Pressing a carbide insert onto its seat is this piece's job, driven by an M6 left-hand screw that pulls with up to 4.7 kN and reaches 8.7 mm above the insert's top. From the screw's axis and the insert's top: the body has a 9.6 mm round recess with its floor at −2 mm, and a 4 mm wide slot with its floor at −5 mm, running 6.5 mm toward the insert. The insert's rear edges, spare cutting edges that must not be touched, cross the line to it at 10.5 to 11.2 mm, and its hole opens at 14.1 mm. The piece must not turn with the screw as it tightens, must swing aside once raised 4 mm, must let hot chips pass over it, and may rise to 10 mm; 4,000 are made a year.

An arched finger with a curved brow would take much milling from bar, so the clamp is investment cast in 42CrMo4. Heel, key and pad are milled, the thread is tapped, and the piece is hardened and nickel plated.

It works as a lever. The heel bears about 3.8 mm behind the screw and the pad 12.7 mm in front, so the pad gets 3.8/16.5 = 0.23 of the pull, about 1.1 kN. The pad starts at 12 mm, inside the spare edges, and ends at 13.4 mm, short of the hole. Between boss and pad the underside arches 3 mm above the insert.

The finger is 5.8 mm wide and 6 mm deep there. Bending peaks in the boss, beside the thread: 1,100 × 12.7 / 62 mm³ = 225 N/mm².

A chamfered key, 3.8 mm wide, reaches 2.5 mm below the heel into the slot and stops rotation. Raised 4 mm, it is free. The 9.2 mm skirt clears the recess by 0.2 mm all round.

The part in CadQuery (millimetres):

```python
"""Clamp."""

import cadquery as cq

WALL_DROP = 0.5  # the walls end under the insert's edges
RECESS_DEPTH = 1.5
THREAD = 6
BOSS_D, FINGER_W, REACH, NECK_R, BROW_R, CLAMP_ROUND = 9.6, 5.8, 13.4, 1.2, 6, 1.4
CLAMP_H, ARCH_H, ARCH_R, HEEL_X, HEEL_H = 9, 3, 1.5, -3.2, 0.8
PAD_X, PAD_H = 12, 0.5  # the pad ends in a straight step, short of the insert's spare edges
KEY_X, KEY_W, KEY_DEPTH, KEY_CHAMFER = 3.2, 3.8, 2.5, 0.5  # keeps the finger over the insert through the screw's last turn
SKIRT_D, SKIRT_TOP = 9.2, -0.2  # the foot of the boss, cut true to its thread
CROWN_STOCK, FOOT_STOCK = 0.8, 0.5
HEEL_Z = -WALL_DROP - RECESS_DEPTH
SOLE_Z, KEY_Z = HEEL_Z + HEEL_H, HEEL_Z - KEY_DEPTH


def clamp_casting():
    """The clamp as cast, with stock on top, heel, key and pad. The finger points along +x."""
    foot, crown = HEEL_Z - FOOT_STOCK, CLAMP_H + CROWN_STOCK
    finger = cq.Workplane("XY", origin=(0, 0, foot)).box(
        REACH + 1, FINGER_W, crown - foot, centered=(False, True, False)
    )
    casting = (
        cq.Workplane("XY", origin=(0, 0, foot))
        .circle(BOSS_D / 2)
        .extrude(crown - foot)
        .union(finger)
        .edges("|Z")
        .edges("<X")
        .fillet(NECK_R)
    )
    # Arch under the finger, and the brow that lets chips pass
    side = (
        cq.Sketch()
        .polygon([
            (0, foot), (BOSS_D / 2, foot), (BOSS_D / 2, ARCH_H), (PAD_X - 1.2, ARCH_H), (PAD_X - 0.2, -FOOT_STOCK),
            (REACH, -FOOT_STOCK), (REACH, crown), (0, crown), (0, foot),
        ])
        .vertices(cq.selectors.BoxSelector((0, ARCH_H - 1, -1), (REACH, ARCH_H + 1, 1)))
        .fillet(ARCH_R)
        .reset()
        .vertices(">X and >Y")
        .fillet(BROW_R)
        .reset()
    )
    envelope = cq.Workplane("XZ").placeSketch(side).revolve(360, (0, 0, 0), (0, 1, 0))
    casting = casting.intersect(envelope).faces(">Z").edges("<X").fillet(CLAMP_ROUND)
    key_stock = (
        cq.Workplane("XY", origin=(0, 0, KEY_Z))
        .circle(BOSS_D / 2)
        .extrude(foot - KEY_Z)
        .intersect(
            cq.Workplane("XY", origin=(KEY_X - FOOT_STOCK, 0, KEY_Z))
            .box(BOSS_D, KEY_W + 2 * FOOT_STOCK, foot - KEY_Z, centered=(False, True, False))
        )
    )
    return casting.union(key_stock)


# Flat top
machined = (
    cq.Workplane("XZ")
    .polyline([
        (-REACH, HEEL_Z), (HEEL_X, HEEL_Z), (HEEL_X, SOLE_Z), (REACH / 2, SOLE_Z), (REACH / 2, PAD_H), (PAD_X, PAD_H),
        (PAD_X, 0), (2 * REACH, 0), (2 * REACH, CLAMP_H), (-REACH, CLAMP_H),
    ])
    .close()
    .extrude(BOSS_D, both=True)
)

# Key that enters the body's slot
key = (
    cq.Workplane("XY", origin=(KEY_X, 0, KEY_Z))
    .box(BOSS_D / 2 - KEY_X, KEY_W, SOLE_Z - KEY_Z, centered=(False, True, False))
    .edges("|X and <Z")
    .chamfer(KEY_CHAMFER)
)

# Skirt that enters the body's recess
skirt = (
    cq.Workplane("XY", origin=(0, 0, SKIRT_TOP))
    .circle(BOSS_D)
    .circle(SKIRT_D / 2)
    .extrude(KEY_Z)
)

clamp = (
    clamp_casting()
    .intersect(machined)
    .union(key)
    .cut(skirt)
    .faces(">Z")
    .workplane(origin=(0, 0, 0))
    .hole(THREAD)  # M6 left-hand
)

result = clamp
```
